The robot has a bumper guard at each end, made of two level steel tubes, one above the other. The tubes are 28 mm in diameter with 2 mm walls, and their axes are 170 mm apart. At each side they end flush with each other, cut square and pointing outward. We need a piece that closes that end.

People brush past it and the robot pushes it against walls, so it must have no corner or open tube end. Allow for a push of 600 N on its outermost point, from any side. It stands outdoors and is coated together with the guard. Four per robot; 240 a year.

I carry the guard's own tube round in one half turn: 28 × 2 mm in S235, bent to a centre-line radius of 85 mm, which is half the distance between the rails. Both ends then meet the rails squarely with the same section, and a plain butt weld closes the tube. Two tight bends with a straight between them would reach out less, but give two corners to catch on.

The radius is three times the tube's diameter. The outer wall stretches by 14/85, or 16 %, which soft steel takes.

A push of 600 N across the loop puts about 300 N on each leg. At 85 mm that is 26 Nm on a section of 992 mm³, or 26 MPa at the weld; twist adds at most 13 MPa of shear.

CAD program (CadQuery, mm):

```python
"""Guard loop, drawn lying flat: the origin is the middle of the lower rail's end, x points outward and y up."""

import cadquery as cq

GUARD_D = 28
GUARD_WALL = 2
GUARD_LOW_Z = 152
GUARD_TOP_Z = 322
LOOP_R = (GUARD_TOP_Z - GUARD_LOW_Z) / 2
radius = LOOP_R
angle = 180

tube = (
    cq.Workplane("YZ")
    .circle(GUARD_D / 2)
    .circle(GUARD_D / 2 - GUARD_WALL)
    .revolve(angle, (radius, 0, 0), (radius, 1, 0))
)

result = tube
```
